- This piece closes the top of a steel post on an automatic truck and carries the navigation lidar.
- Datum: the post's axis at its top edge.
- Post: hollow, 128 along the truck by 140 across outside, 120 by 116 inside, of mild steel.
- Lidar: 2.1 kg, on a foot 110 square and 8 thick, with four M6 × 16 screws on a 92 square. No nuts can be reached inside the post.
- Two lidar leads come up the post's axis; their plugs are 15 in diameter.
- The lidar must stay level and must not shake as the truck drives.
- Painted steelwork indoors, 150 a year.

With no access from below, the lidar's screws need threads in the cap itself. A 10 mm plate of S235 gives the M6 screws 8 mm of thread under the 8 mm foot, and they end inside the plate. It is also stiff enough for a 2.1 kg instrument over a hollow only 120 mm wide.

The plate is laser-cut to 142 × 156 with 10 mm corners. It overhangs the post by 7 to 8 mm all round, which leaves a ledge for a fillet weld below and keeps the weld off the lidar's seat. The four threads are tapped in a jig, on the 92 square.

A 30 mm hole in the middle passes the 15 mm plugs one after the other, so the lidar can be changed with its leads.

The part in CadQuery (millimetres):

```python
"""Gantry cap."""

import cadquery as cq

UPRIGHT_W = 120
POST_HALF = 70
CAP_T = 10
LIDAR_HOLE_PITCH = 92

result = (
    cq.Workplane("XY")
    .rect(UPRIGHT_W + 22, 2 * POST_HALF + 16)
    .extrude(CAP_T)
    .edges("|Z")
    .fillet(10)
    .cut(cq.Workplane("XY").circle(30 / 2).extrude(CAP_T))
    .cut(
        cq.Workplane("XY")
        .rarray(LIDAR_HOLE_PITCH, LIDAR_HOLE_PITCH, 2, 2)
        .circle(6 / 2)
        .extrude(CAP_T)
    )
)
```
